The two-tine jaw of a grab is built on two parallel cross members, and this is the smaller. From its mid-length, lever plates sit on it at 68 to 88 mm and 138 to 158 mm on both sides. Doubled tine plates follow at 178 to 238 mm. All have 71 mm holes for it, and the outer ones are bevelled by 6 mm for welding. Each inner lever pushes on it with up to 160 kN, which it must carry out to the tines. Mill-finished stock may come 1 % over size. It works outdoors among stone, and 60 are needed a year.

Take it first as a bare beam: 160 kN at 100 mm from the tine plates bends it with 16 kN m. A tube of 70 mm with a 10 mm wall has a section modulus of 24.9 cm³, so that is 640 MPa. S355 would yield; steel of 450 HB strength doesn't. A 5 mm wall would see over 1,000 MPa.

Yield is only half the test, though. The levers are welded on where the bending is greatest, and at a weld hard steel tires as soon as soft steel. A weld across the pull bears about 80 MPa for 2 million grips, but 8 times as much for only 2 million / 8³, or some 4,000. So a 70 mm tube would crack within weeks of full grips. This one has 140 mm and a 20 mm wall, which gives 199 cm³ and 80 MPa. S355 would bear that too; 450 HB is kept for the stones that rub on it. The smaller cross member thus becomes the thicker one, for the other has 120 mm.

Its neighbours must make room. The designers of the levers, the tines and their doublers are asked to open the 71 mm holes to 142 mm. Nor can the holes stay on their axis: with the jaws shut, the other jaw's middle tine lies 54 mm from there, and the tube reaches 70 mm. They are asked to move them 30 mm toward the tines' inner edge, where the tube clears that tine by some 7 mm, and to draw the plates' outlines round them. The web between the tines is asked to start 70 mm from the new axis, at the tube's face.

The tube is sawn from stock and welded with preheat. An outside diameter of 140 mm still enters the 142 mm holes when it comes 1.4 mm over. At 476 mm long, it ends flush with the tines' outer faces. A 3 mm bevel on each end forms a weld groove with the bevelled hole, and nothing stands out to catch debris.

The model, in OpenSCAD:

```openscad
// Narrow tie tube.

$fn = 192;

TINE_T = 30;
NARROW_Y = 208;
SMALL_D = 140;       // with this wall, the levers' welds see 80 MPa
TUBE_WALL = 20;
TUBE_BEVEL = 3;

NARROW_L = 2 * (NARROW_Y + TINE_T);

// A turned piece from (diameter, z) points.
module turned(points) {
    rotate_extrude()
        polygon([for (p = points) [p[0] / 2, p[1]]]);
}

function cross_tube_profile(d, length) =
    let (half = length / 2)
    [
        [d - 2 * TUBE_WALL, -half],
        [d - 2 * TUBE_BEVEL, -half],
        [d, TUBE_BEVEL - half],
        [d, half - TUBE_BEVEL],
        [d - 2 * TUBE_BEVEL, half],
        [d - 2 * TUBE_WALL, half]
    ];

turned(cross_tube_profile(SMALL_D, NARROW_L));
```
